A toy quadcopter holds its height by an air-pressure sensor on its main circuit board. Draughts from the rotors disturb the reading, so the sensor needs a cover that still lets slow pressure changes through.

Datum: centre of the main board's upper face, y toward the tail; mm.
- The sensor lies near (0.7, −6), with its port on top.
- A second board hangs 3.0 above the main one. Its front edge is at y −8.
- A connector behind the sensor begins at y −3.8; another part at the left ends at x −4.2. Loops of the motor leads lie on the main board beside the sensor, and reach in to x −3.0 at the left and x 4.3 at the right.
- The second board is fitted last, from above, and must bring the cover with it.
- No glue may reach the port, and nothing may press hard on the sensor.
- One per craft, 100,000 a year.

Open-cell foam does what a solid cap can't: it slows a draught but lets the pressure even out. The piece is 3.0 mm thick, exactly the gap between the boards, so it closes round the sensor, and over the sensor itself the soft foam gives way.

Only the upper face is adhesive. The foam is stuck under the second board and comes down with it, and its bare lower face lies over the port.

From front to back there are 4.2 mm between the board's edge and the connector, so it is 4 mm long. Across there is more room, 7.3 mm between the motor leads, and 6.5 mm covers the sensor with some margin for hand placing. That leaves about 0.4 mm to the leads at each side. It is die-cut from sheet with 1 mm corners.

The part in CadQuery (millimetres):

```python
"""Barometer foam. The origin is the centre of its bare lower face, at (0.7, -6, 0) from the brief's datum; the upper face is the adhesive one."""

import cadquery as cq

PAD_CORNER = 1  # corner radius
FOAM_W = 6.5
FOAM_L = 4
FOAM_T = 3

result = (
    cq.Workplane("XY")
    .rect(FOAM_W, FOAM_L)
    .extrude(FOAM_T)
    .edges("|Z")
    .fillet(PAD_CORNER)
)
```
